The shaft through a safe's door takes a hand lever outside and turns a drive arm inside by 45 degrees. 800 a year.

Zero is the door plate's inner face, inward positive. A bronze bush, bore 16 mm, runs from -12 (the door's outer face) to 19.2. The arm is 6 mm thick, with its near face at 19.6. Its hole is 14.2 mm round with flats 11.15 mm apart, which stand parallel to the lever. An M10 lock nut, 11.4 mm high, and a 2 mm washer hold it.

The lever is a 16 mm bar with an M12 end, 16 mm long, at right angles to the shaft. It needs at least 28 mm of finger room behind it, and nothing may stand more than 60 mm off the door's outer face. A hard tug puts 24 Nm on the shaft. Hands touch the outer end all day.

Finger room sets the outer end. A hub, 32 mm in diameter and 52 mm long, puts the lever's axis 38.8 mm off the door, which leaves 31 mm behind the bar. The hub ends 52.8 mm out.

The lever's seat is a pocket 16.25 mm wide, 3 mm below the hub's crown, with the 118 degree cone that a drill leaves, and M12 below it. The bar can so bear on the cone as well as on its thread.

The journal is 15.85 mm, for 0.15 mm of play in the bush. It ends in a shoulder at 19.6 for the arm. The flats are 11 mm apart on a 14 mm round and 5.6 mm long, just short of the arm, so the nut clamps the arm and not the shaft. At 24 Nm they press with about 170 MPa on average, and more at their edges. An M10 end with a thread relief follows.

It is turned from free-cutting steel 11SMnPb30, since most of the work is turning, milling and tapping, and chromed for the hands.

CAD program (CadQuery, mm):

```python
"""Handle shaft."""

import math

import cadquery as cq

T = 3
DOOR_T = 12
ARM_T = 6
HUB_D = 32
HUB_L = 52
SHAFT_D = 16
LEVER_IN = 16
SINK_D = 16.25
SINK_H = 3
POINT = 118
LINK_Z = 9
FLATS = 11
CRANK_Z = LINK_Z + T + 0.2
CARRIER_Z = CRANK_Z + T + 0.2
WEB_Z = CARRIER_Z + T
ARM_Z = WEB_Z + 1.2


def turned(points, plane="XZ", origin=(0, 0, 0)):
    """A closed profile, revolved about the local y axis of its plane."""
    return (
        cq.Workplane(plane, origin=origin)
        .polyline(points)
        .close()
        .revolve(360, (0, 0), (0, 1))
    )


HUB_Z = -DOOR_T - 0.8
FLATS_Z = ARM_Z + ARM_T - 0.4
SHAFT_END = ARM_Z + ARM_T + 16
HUB_FACE, LEVER_Z = HUB_Z - HUB_L, HUB_Z - HUB_L + 14
RELIEF_D = 8
RELIEF_W = 3
HUB_CHAMFER = 3
SHAFT = [
    (4, SHAFT_END),
    (5, SHAFT_END - 1),
    (5, FLATS_Z + RELIEF_W),
    (RELIEF_D / 2, FLATS_Z + RELIEF_W),
    (RELIEF_D / 2, FLATS_Z),
    (FLATS / 2 + 1.5, FLATS_Z),
    (FLATS / 2 + 1.5, ARM_Z),
    ((SHAFT_D - 0.15) / 2, ARM_Z),
    ((SHAFT_D - 0.15) / 2, HUB_Z),
    (HUB_D / 2, HUB_Z),
]

# Hub, journal, flats for the drive arm and an M10 end
shaft = (
    turned([(0, SHAFT_END), *SHAFT, (HUB_D / 2, HUB_FACE), (0, HUB_FACE)])
    .faces("<Z")
    .edges()
    .chamfer(HUB_CHAMFER)
)

flats = (
    cq.Workplane("XY", origin=(0, 0, ARM_Z))
    .pushPoints([(s * (FLATS + HUB_D) / 2, 0) for s in (-1, 1)])
    .rect(HUB_D, 2 * HUB_D)
    .extrude(FLATS_Z - ARM_Z)
)

# Countersunk, stepped hole for the lever, as (radius, depth)
lever_hole = turned(
    [
        (0, -2 * SINK_H),
        (SINK_D / 2, -2 * SINK_H),
        (SINK_D / 2, 0),
        (6, (SINK_D / 2 - 6) / math.tan(math.radians(POINT / 2))),
        (6, LEVER_IN + 4),
        (5.1, LEVER_IN + 4),
        (5.1, LEVER_IN + 7),
        (0, LEVER_IN + 7),
    ],
    "XY",
    (0, SINK_H - HUB_D / 2, LEVER_Z),
)

result = shaft.cut(flats).cut(lever_hole)
```
